We need a removable cap for the front of the hull's roof. x is forward and z up from the hull's centre, y sideways.

It sits on the nose shell's upper rim at z = 325. The rim is 3 mm thick; outside, it has straight flanks at y = ±100 and a slightly crowned front at x = 369 with 44 mm corners. The rim ends at x = 215. Roof pieces on both flanks begin at y = ±100.3 and run forward to x = 225, and the cap has to reach back between them to x = 126. Each flank of the nose shell has a countersunk M4 hole at x = 280, z = 315.

Behind the cap lies an opening for the camera post, 168 mm wide, and the deck under it has its top at z = 293. The flank pieces line the opening's sides and end there square at x = 125; their tops lie at z = 344. The hull must be shut there too. The camera head turns about x = 32 and needs a radius of 85 mm. Its lenses look forward over the cap from about z = 490, so keep it low: nothing above z = 400.

The only loads are handling and knocks. Five a year, indoors.

Nylon powder printing suits a closed hood with tongues inside at five a year. The material is PA12 with 3 mm walls, painted.

The lower edge repeats the nose shell's rim. From there the front leans back from x = 369 to 338 at the top, which lies at z = 384 with a 14 mm rounded edge. That still hides the ground close ahead from the cameras.

Four tongues reach 17 mm down inside the shell's flanks with 0.3 mm of play. They place the cap sideways. The two at x = 280 are 18 mm wide, because they also hold the heat-set M4 inserts for the screws through the flanks; the other two are 8 mm.

At the rear a thin wall runs on down to 0.5 mm above the deck and closes the hull toward the camera opening. It stands at x = 126.5, 94 mm from the pan axis, so the turning head clears it.

The rear corners are rounded at 16 mm, but the flank pieces beside them end square. The rounding alone would leave a hole at each corner that lets a 6 mm ball into the hull. So at each corner a 3 mm web from z = 341 to 344, level with the flank pieces' tops, joins the rounded wall and fills the corner out to x = 126 and y = ±100. It clears the flank piece by 1 mm at the rear and 0.3 mm at the side. Under the web, the upright seam between the flank piece's end and the cap's leaning rear wall is 1 mm wide at the bottom and 2 mm at the top.

The model, in CadQuery:

```python
"""Front cap."""

import math
import cadquery as cq

DECK_Z, DECK_T = 290, 3
DECK_TOP = DECK_Z + DECK_T
WALL = 3
HULL_Y = 100
SEAM = 0.3
WAIST_Z, ROOF_Z = 88, 325
NOSE_ROWS = [(WAIST_Z, 464), (115, 471), (150, 462), (200, 436), (260, 404), (ROOF_Z, 369)]  # height, front
NOSE_R, NOSE_CROWN = 44, 10
CAP_X, CAP_FRONT, CAP_TOP, CAP_R = 126, 338, 384, 14
SHOULDER_TOP, SHOULDER_IN = 344, 84
APRON_GAP = 0.5
CAP_SCREW = (280, 315)
INSERT = (5, 6)  # M4 heat-set insert


def nose_plan(z, front, inset=0, rear=CAP_X, rear_r=CAP_R + 2):
    """The hull's outline at height z: straight flanks, round corners and a crowned front."""
    y, tip = HULL_Y - inset, front - inset
    plan = (
        cq.Sketch()
        .segment((tip - NOSE_CROWN, y), (rear + inset, y))
        .segment((rear + inset, y), (rear + inset, -y))
        .segment((rear + inset, -y), (tip - NOSE_CROWN, -y))
        .arc((tip - NOSE_CROWN, -y), (tip, 0), (tip - NOSE_CROWN, y))
        .assemble()
        .vertices(">X")
        .fillet(NOSE_R - inset)
        .reset()
        .vertices("<X")
        .fillet(rear_r - inset)
        .reset()
    )
    return plan.moved(cq.Location(cq.Vector(0, 0, z)))


def tongue(x, y, reach):
    """A tongue that reaches from a roof piece down into the shell under it, at the flank y."""
    j = math.copysign(1, y)
    inner = HULL_Y - WALL - SEAM
    rows = [(inner - 8, ROOF_Z - 17), (inner - 1, ROOF_Z - 17), (inner, ROOF_Z - 16), (inner, ROOF_Z + 0.5), (HULL_Y - 1, ROOF_Z + 0.5), (HULL_Y - 1, ROOF_Z + 22), (inner - 8, ROOF_Z + 10)]
    return (
        cq.Workplane("YZ", origin=(x, 0, 0))
        .polyline([(j * u, z) for u, z in rows])
        .close()
        .extrude(reach, both=True)
    )


def apron(x, thickness):
    """The wall that runs on from a roof piece down to the deck; its rear face lies at x."""
    bottom = DECK_TOP + APRON_GAP
    return (
        cq.Workplane("XY")
        .box(thickness, 2 * (SHOULDER_IN - SEAM), ROOF_Z + 2 - bottom, centered=(False, True, False))
        .translate((x, 0, bottom))
    )


def cap_body(inset):
    return (
        cq.Workplane("XY")
        .placeSketch(
            nose_plan(ROOF_Z - inset / 3, NOSE_ROWS[-1][1], inset),
            nose_plan(CAP_TOP - inset, CAP_FRONT, inset, CAP_X + 4),
        )
        .loft(ruled=True)
        .faces(">Z")
        .edges()
        .fillet(CAP_R - inset)
    )


# webs that fill the rear corners, level with the flank pieces' tops; the room cut next trims them inside
web_in = SHOULDER_IN - SEAM
webs = (
    cq.Workplane("XY", origin=(0, 0, SHOULDER_TOP - WALL))
    .pushPoints([(CAP_X + CAP_R / 2, j * (web_in + HULL_Y) / 2) for j in (-1, 1)])
    .rect(CAP_R, HULL_Y - web_in)
    .extrude(WALL)
)

cap = cap_body(0).union(webs).cut(cap_body(WALL))
cap = cap.union(apron(CAP_X + 0.5, WALL - 0.5))
for x in (CAP_SCREW[0], 230):
    for j in (-1, 1):
        cap = cap.union(tongue(x, j, 9 if x == CAP_SCREW[0] else 4))

inserts = (
    cq.Workplane("XZ", origin=(CAP_SCREW[0], 0, CAP_SCREW[1]))
    .circle(INSERT[0] / 2)
    .extrude(HULL_Y, both=True)
)
result = cap.cut(inserts)
```
